This part shuts a trough holding three copper bars that feed two breakers. Datum, in mm: mid-length x, mid-depth y (rear positive), trough underside z.

The mouth is 114.2 × 8.6, its rim at z 15.6, or 13 within x ±13.7. Outside x ±13.7 the rear wall rises past the rim: to z 17.2 from y 4.6 back, and to z 18 from y 4.3 back within 18 of x ±36. Dividers at y ±1.6 end at z 13.5, or 11.8 within x ±15.1. Slits 1.2 wide cross them at x ±29 and ±43, meeting grooves to y 4.7 and, above z 15.6, gaps 5.5 wide in the rear wall.

Taped bar tops: z 10.9 at y −3.2, 9.5 at 0, 8.8 at 3.2. Necks 5 × 1.5 rise at x ±22, ±36, ±50 (each bar has 0.15 play either way along x), y 3.2; four cross at z 15.3 from y −3.2 (x −50, 22) or 0 (x −22, 50). Above the breaker face, z 18, contacts 8.2 wide fill y 4.1 to 5.6.

It goes on last, from above. 690 V, pollution degree 3, 10 mm creepage. Pull 150 N; 50,000 yearly.

The contacts are wider than their necks, and this part has to pass them on its way down. Each opening therefore narrows to 5.7 mm round the neck and opens at the back into an 8.8 mm way for the contact. Tongues stay between the ways and fill the gaps in the rear wall.

It is a 1.2 mm stepped strip with two hoods over the crossing necks, injection moulded in glass-filled V-0 PA6. The hoods are hollow from below, so the mould opens in two halves.

Necks stand 9.0 mm apart, or 8.7 with two bars shifted 0.15 mm towards each other. A notch between them, 1.0 mm deep and 2.4 wide at the top, adds 1.4 mm of surface path: 10.1 mm even then. A notch 0.8 mm deep would add only 1.1 mm and leave 9.8, 0.2 short of the 10 required. The hollow under each notch stops 1.0 mm below its floor. Below, 0.9 mm partitions hang through the slits between the legs.

Ribs and partitions end 0.2 mm above the taped bars and take the pull. A bead 0.2 mm a side melts into the trough's walls in ultrasonic welding, until the strip stops on the dividers.

CAD program (build123d, mm):

```python
"""Closure."""

from math import radians, tan
from build123d import *

TAP_PITCH, POLE_PITCH = 72, 14
TAPS = (-TAP_PITCH / 2, TAP_PITCH / 2)
FRONT, MIDDLE, REAR = -1, 0, 1  # the slots
POLE = {FRONT: -POLE_PITCH, REAR: 0, MIDDLE: POLE_PITCH}  # L1, L2, L3
FORKS = [tap + pole for tap in TAPS for pole in POLE.values()]
BETWEEN_FORKS = [tap + side * POLE_PITCH / 2 for tap in TAPS for side in (-1, 1)]
LENGTH, DEPTH = 116.6, 11
BLOCK_LENGTH = LENGTH - TAP_PITCH
BRIDGE_LENGTH = TAP_PITCH - BLOCK_LENGTH
BRIDGE_TOP, BLOCK_TOP, LEDGE_TOP = 13, 15.6, 17.2
CORNER_R, EDGE_R = 0.6, 0.4
RECESS_HEIGHT = 2.3
TREAD_HEIGHT = 0.9
WALL = 1.2
DRAFT, STEP_DRAFT = 0.5, 4  # degrees
SLOT_PITCH = 3.2
RIDGE_LAND = 0.5
GROOVE, GROOVE_PLAY = 0.4, 0.05
HOOD_LENGTH, HOOD_SIDE_SLOPE = 36, 3
HOOD_SETBACK, HOOD_LIP = 0.5, 1
COLLAR_TOP, COLLAR_DEPTH = 18, 4.8
NOTCH_PITCH, NOTCH_WIDTH, NOTCH_DEPTH, NOTCH_ANGLE = 13.2, 2.4, 1, 70  # 10 mm of creepage even with the bars' end play
POCKET_LENGTH, POCKET_WIDTH, POCKET_DEPTH, POCKET_Y = 2.6, 1.6, 0.4, 2.7
PLAY, CRANK_PLAY = 0.2, 0.4
PASSAGE_WIDTH = 6.2  # at its mouth, from where it narrows
FORK_WAY, FORK_PLAY = 8.8, 0.1  # the closure drops straight past the forks
WELD_BEAD, LEAD_IN = 0.2, 0.3  # shear joint: the bead melts into the walls
DIRECTOR, DIRECTOR_PITCH = 0.3, 3.2  # energy directors
RIB_LENGTH, RIB_THICKNESS, RIB_R = 26, 0.9, 0.2
CORING_DEPTH, CORING_TOP = 6.2, 16  # 1 mm below the notches
COPPER = 1.5
FORK_BACK = DEPTH / 2 + 0.1  # the contacts' rear face, just proud of the trough
SPINE = 7.5
BEND_R, CRANK_LEVEL = 1.5, 15.3
HUMP_WALL = 1  # the trough's floor, where its underside is recessed
FLOOR = {FRONT: RECESS_HEIGHT + HUMP_WALL, MIDDLE: TREAD_HEIGHT + HUMP_WALL, REAR: WALL}
TAPE = 0.1
RIB_TIP = {slot: floor + SPINE + TAPE + PLAY for slot, floor in FLOOR.items()}


def run(height, angle):
    return height * tan(radians(angle))


def stepped(inset=0, top=BLOCK_TOP, length=LENGTH, depth=DEPTH):
    """All that lies under the stepped top of blocks and bridge, or an inset below it."""
    with BuildPart() as form:
        with BuildSketch(Plane.XZ):
            Rectangle(length, top - inset, align=(Align.CENTER, Align.MIN))
            with Locations((0, (LEDGE_TOP + BRIDGE_TOP) / 2 - inset)):
                Trapezoid(BRIDGE_LENGTH + 2 * inset, LEDGE_TOP - BRIDGE_TOP, 90 - STEP_DRAFT, rotation=180, mode=Mode.SUBTRACT)
        extrude(amount=depth / 2, both=True)
    return form.part


def room(bead=0):
    # The inside of the housing
    with BuildPart() as inside:
        with BuildSketch(Plane.XY.offset(BLOCK_TOP)):
            RectangleRounded(LENGTH - 2 * (WALL - bead), DEPTH - 2 * (WALL - bead), CORNER_R + bead)
        extrude(amount=WALL - BLOCK_TOP, taper=DRAFT)
    return inside.part


def collars():
    """A hood from the front: notches part its three collars and lengthen the creepage path."""
    with BuildSketch() as outline:
        with Locations((0, (BLOCK_TOP + COLLAR_TOP) / 2)):
            Trapezoid(HOOD_LENGTH, COLLAR_TOP - BLOCK_TOP, 90 - HOOD_SIDE_SLOPE)
        with Locations((0, COLLAR_TOP - NOTCH_DEPTH / 2)), GridLocations(NOTCH_PITCH, 0, 2, 1):
            Trapezoid(NOTCH_WIDTH, NOTCH_DEPTH, NOTCH_ANGLE, rotation=180, mode=Mode.SUBTRACT)
    return outline.sketch


def hood_cores():
    # The hollows under the hoods: a passage for each neck and a coring under each notch
    under, back = BLOCK_TOP - WALL, DEPTH / 2 - WALL
    reach = COPPER / 2 + CRANK_PLAY
    front, neck, roof = FRONT * SLOT_PITCH - reach, REAR * SLOT_PITCH - reach, CRANK_LEVEL + reach
    with BuildPart() as passage:
        with BuildSketch(Plane.YZ) as section:
            Polygon((front, 0), (back + run(COLLAR_TOP, STEP_DRAFT), 0), (back, COLLAR_TOP),
                    (neck, COLLAR_TOP), (neck, roof), (front, roof), align=None)
            outer, inner = section.vertices().group_by(Axis.Y)[1].sort_by(Axis.X)
            fillet(outer, BEND_R + COPPER + CRANK_PLAY)
            fillet(section.vertices().sort_by_distance(inner)[0], BEND_R - PLAY)
        extrude(amount=PASSAGE_WIDTH, both=True)
        with BuildSketch(Plane.XY.offset(under)):
            Rectangle(PASSAGE_WIDTH, DEPTH)
        extrude(amount=COLLAR_TOP - under, taper=STEP_DRAFT, mode=Mode.INTERSECT)
    with BuildPart() as cores:
        with BuildSketch(Plane.XY.offset(under)):
            with Locations([(x, back - RIB_THICKNESS - CORING_DEPTH / 2) for x in BETWEEN_FORKS]):
                RectangleRounded(POLE_PITCH - PASSAGE_WIDTH - 2 * RIB_THICKNESS, CORING_DEPTH, CORNER_R)
        extrude(amount=CORING_TOP - under, taper=DRAFT)
        fillet(cores.edges().group_by(Axis.Z)[-1], EDGE_R)
        with Locations([(x, 0) for x in FORKS]):
            add(passage.part)
    return cores.part


front, back = HOOD_SETBACK - DEPTH / 2, DEPTH / 2
pilot = DEPTH - 2 * (WALL - WELD_BEAD + LEAD_IN + run(WALL, DRAFT))  # the width under the lead-in
with BuildPart() as hood:
    with BuildSketch(Plane.YZ):
        Polygon((front, BLOCK_TOP), (back, BLOCK_TOP), (back - run(COLLAR_TOP - BLOCK_TOP, DRAFT), COLLAR_TOP),
                (back - COLLAR_DEPTH, COLLAR_TOP), (front + run(HOOD_LIP, STEP_DRAFT), BLOCK_TOP + HOOD_LIP), align=None)
    extrude(amount=HOOD_LENGTH / 2, both=True)
    with BuildSketch(Plane.XZ):
        add(collars())
    extrude(amount=DEPTH, both=True, mode=Mode.INTERSECT)

# A partition hangs between neighbouring legs, down to the three spines
with BuildPart() as partition:
    with BuildSketch(Plane.XY.offset(CORING_TOP)):
        with Locations((0, -pilot / 2)):
            Rectangle(RIB_THICKNESS, (pilot + DEPTH) / 2 - WALL + GROOVE - GROOVE_PLAY, align=(Align.CENTER, Align.MIN))
    extrude(amount=RIB_TIP[REAR] - CORING_TOP, taper=DRAFT)
    for slot in (FRONT, MIDDLE):
        with Locations((0, slot * SLOT_PITCH + (SLOT_PITCH - RIDGE_LAND) / 2)):
            Box(WALL, DEPTH, RIB_TIP[slot], align=(Align.CENTER, Align.MAX, Align.MIN), mode=Mode.SUBTRACT)

# The two risers have no bead: they guide the closure in, and its whole rim starts to weld at once
with BuildPart() as reliefs:
    with GridLocations(BRIDGE_LENGTH + WALL, 0, 2, 1):
        Box(2 * WALL, DEPTH, BLOCK_TOP - WALL, align=(Align.CENTER, Align.CENTER, Align.MIN))
    add(room(), mode=Mode.SUBTRACT)

with BuildPart() as closure:
    # A stepped strip, flush in the housing's mouth, with its weld bead as moulded
    add(room(WELD_BEAD))
    add(stepped(), mode=Mode.INTERSECT)
    add(stepped(WALL), mode=Mode.SUBTRACT)
    undersides = closure.faces().filter_by(Axis.Z).filter_by(lambda face: face.normal_at().Z < 0).edges()
    chamfer(undersides - undersides.filter_by(Axis.Y).filter_by_position(Axis.X, *TAPS), LEAD_IN)
    add(reliefs.part, mode=Mode.SUBTRACT)
    # A shallow pocket at the foot of each hood's end
    with BuildSketch(Plane.XY.offset(BLOCK_TOP)):
        with Locations([(x, POCKET_Y) for x in TAPS]), GridLocations(HOOD_LENGTH + POCKET_LENGTH, 0, 2, 1):
            Rectangle(POCKET_LENGTH, POCKET_WIDTH)
    extrude(amount=-POCKET_DEPTH, taper=STEP_DRAFT, mode=Mode.SUBTRACT)
    with Locations([(x, 0) for x in TAPS]):
        add(hood.part)
    add(hood_cores(), mode=Mode.SUBTRACT)
    with Locations([(x, 0) for x in BETWEEN_FORKS]):
        add(partition.part)
    # The ways for the forks leave tongues between them, each welded across the rear rim
    with BuildSketch(Plane.XY.offset(BLOCK_TOP)):
        with Locations([(x, FORK_BACK - COPPER - FORK_PLAY) for x in FORKS]):
            Rectangle(FORK_WAY, DEPTH, align=(Align.CENTER, Align.MIN))
    extrude(amount=COLLAR_TOP - BLOCK_TOP, both=True, taper=-DRAFT, mode=Mode.SUBTRACT)
    with BuildSketch(Plane.XZ.offset(WALL - back)):
        with Locations([(x, BLOCK_TOP) for x in BETWEEN_FORKS]), GridLocations(DIRECTOR_PITCH, 0, 2, 1):
            RegularPolygon(DIRECTOR, 4)
    extrude(amount=PLAY / 2 - WALL)
    # A rib holds each spine down in its slot
    under = BRIDGE_TOP - WALL
    with BuildSketch(Plane.YZ) as ribs:
        with Locations((0, under + WALL / 2)):
            Rectangle(pilot - PLAY, WALL)
        for slot, tip in RIB_TIP.items():
            with Locations((slot * SLOT_PITCH, (under + tip) / 2)):
                Trapezoid(RIB_THICKNESS, under - tip, 90 - DRAFT, rotation=180)
        fillet(ribs.vertices().group_by(Axis.Y)[-2].sort_by(Axis.X)[1:-1], RIB_R)
    extrude(amount=RIB_LENGTH / 2, both=True)

result = closure.part
```
